A robot's upper arm is a pair of parallel levers, and only the right one is driven. We need the piece that makes the left one follow. Positions are along the arm from the shoulder axis.
- Levers 3 mm thick, inner faces 16.95 mm apart. On each one's centre line: slots 6.2 x 3.2 mm at 16 and 64.
- Holes for M3 x 12 screws from outside: at 48 in the left lever, at 38 in the right.
- Forearm links sweep 0.05 mm off the levers' outer faces, so nothing but those screws' heads may stand proud there.
- Between the levers, a screw tip and a fixed boss fill the space up to 9.6; a spacer and nut begin at 76.5.
- Up to 0.18 N m passes from one lever to the other.
- It moves with the arm, so keep it light. Dry room, one piece.

To make the left lever follow, the web must resist the levers turning against each other. I use one flat plate of 3 mm acrylic, laser-cut, standing between them from 11 to 70 mm. That clears the shoulder's screw tip by 1.4 mm and the elbow's spacer by 6.5.

Two 6 mm tabs a side enter the levers' slots, 48 mm apart, so 0.18 N m becomes a couple of under 4 N. Across the tabs it measures 22.55 mm, 0.2 short of each lever's outer face, so the forearms pass freely over levers down to 2.8 mm thick. Cast sheet sold as 3 mm can be thinner still: measure it, and file flush any tab that stands proud.

One screw a side draws the levers on. Each runs into a 10 mm deep T-slot with a trapped nut, because a thread in the plate's edge would split it. Two such slots facing each other would meet in a 17 mm width. With the screws at 48 and 38 they lie side by side, with over 5 mm of acrylic between them. There is also a 9 mm square opening at 61.5.

CAD program (OpenSCAD, mm):

```openscad
// Web.

$fn = 96;

SHEET = 3;  // acrylic, for the chassis and the arm
CLEAR = 3.3;
FIT = 0.2;  // play of a tab in its slot
PLAY = 0.05;  // on each face of a link: its screw is run home and eased back a fifth of a turn
LAYER = SHEET + PLAY;
NUT_FLATS = 5.5;
NUT_HIGH = 2.4;
NUT_DEPTH = 3.5;  // from a plate's edge to its trapped nut
SCREW_WAY = 10;  // from a plate's edge to the end of the screw's slot
SPLINE_TOP = 11.7;
HORN_THICK = 1.5;
HORN_TOP = SPLINE_TOP + HORN_THICK;
TURRET_HALF = 24;  // to the inner face of a side plate
WEB_FROM = 11;
WEB_TO = 70;
WEB_TABS = [16, 64];
WEB_TAB = 6;
WEB_SCREW_LEFT = 48;
WEB_SCREW_RIGHT = 38;
WEB_EYE = [9, 9];
WEB_EYE_AT = 61.5;
WEB_EYE_R = 2;
V_CRANK = TURRET_HALF + 2 * SHEET - SPLINE_TOP;
V_ELBOW_ROD = V_CRANK - LAYER;
V_LEFT_FOREARM = V_ELBOW_ROD - LAYER;
V_LEFT_LEVER = V_LEFT_FOREARM - LAYER;
V_RIGHT_LEVER = HORN_TOP - TURRET_HALF;
WEB_W = V_LEFT_LEVER - SHEET - V_RIGHT_LEVER;
GRIP_W = WEB_W + 2 * SHEET;
FLUSH_W = GRIP_W - 2 * FIT;  // of what ends in the faces over which the forearms pass

eps = 0.01;

// A T-slot that runs in from a point of the edge, for an M3 x 12 screw and its nut.
module nut_trap(edge, inward) {
    translate(edge) rotate(inward) {
        translate([-eps, -CLEAR / 2])
            square([SCREW_WAY + eps, CLEAR]);
        translate([NUT_DEPTH, -(NUT_FLATS + FIT) / 2])
            square([NUT_HIGH + FIT, NUT_FLATS + FIT]);
    }
}

module web() {
    linear_extrude(SHEET)
        difference() {
            union() {
                translate([WEB_FROM, -WEB_W / 2])
                    square([WEB_TO - WEB_FROM, WEB_W]);
                for (x = WEB_TABS)
                    translate([x, 0])
                        square([WEB_TAB, FLUSH_W], center = true);
            }
            nut_trap([WEB_SCREW_LEFT, WEB_W / 2], -90);
            nut_trap([WEB_SCREW_RIGHT, -WEB_W / 2], 90);
            translate([WEB_EYE_AT, 0])
                offset(r = WEB_EYE_R)
                    square(WEB_EYE - 2 * [WEB_EYE_R, WEB_EYE_R], center = true);
        }
}

web();
```
